- Joins a welded neck to the long middle profile of a vacuum gripper.
- Below: an aluminium profile 80 mm wide, with two T-slots in its top, 40 mm apart, that take M8 nuts anywhere along their length.
- Above: two upright plates, 5 mm thick, whose outer faces are 84 mm apart. They stand 270 mm long on this part, centred, with closing sheets between them.
- Load: 110 kg hanging below, and 200 N m about the profile's long axis when the gantry brakes.
- The gripper must come off its neck with hand tools.
- Valves begin 327 mm to each side of the middle.
- 30 a year.

The closed neck leaves no way to a screw inside it, so the screws must stand beyond its ends. I make the sole 350 mm long and put four 9 mm holes at 40 × 316 mm. They line up with the two slots and lie 23 mm outside the neck, clear for a key.

Braking decides the thickness. If the sole tips about the profile's edge, 200 N m puts roughly 1.5 kN on each far screw, and the hanging 110 kg adds 0.27 kN. Over the 23 mm to the neck that is 41 N m, and 50 mm of plate width at 10 mm thick sees about 49 N/mm². A 6 mm plate would see 136 at every hard stop.

A width of 100 mm leaves 8 mm outside each upright for the weld. S235 plate is laser-cut with 8 mm corner radii and drilled for its four bolts.

CAD program (FreeCAD, mm):

```python
"""Neck sole."""

import FreeCAD as App
import Part
from FreeCAD import Vector

CLEAR = {4: 4.5, 5: 5.5, 6: 6.6, 8: 9, 10: 11, 12: 13.5, 16: 17.5}
SPINE_SLOT = 20
SOLE = (100, 350, 10)  # width, length, thickness
SOLE_BOLTS = (2 * SPINE_SLOT, 316)
BOTH = (-1, 1)


def grid(a, b):
    """The four corners of a centred hole pattern."""
    return [(i * a / 2, j * b / 2) for i in BOTH for j in BOTH]


def plate(w, h, r, t):
    box = Part.makeBox(w, h, t, Vector(-w / 2, -h / 2, 0))
    corners = [
        e for e in box.Edges
        if e.BoundBox.ZLength > t / 2
    ]
    return box.makeFillet(r, corners)


sole = plate(*SOLE[:2], 8, SOLE[2])
holes = [
    Part.makeCylinder(CLEAR[8] / 2, SOLE[2], Vector(x, y, 0))
    for x, y in grid(*SOLE_BOLTS)
]

result = sole.cut(holes)
Part.show(result)
```
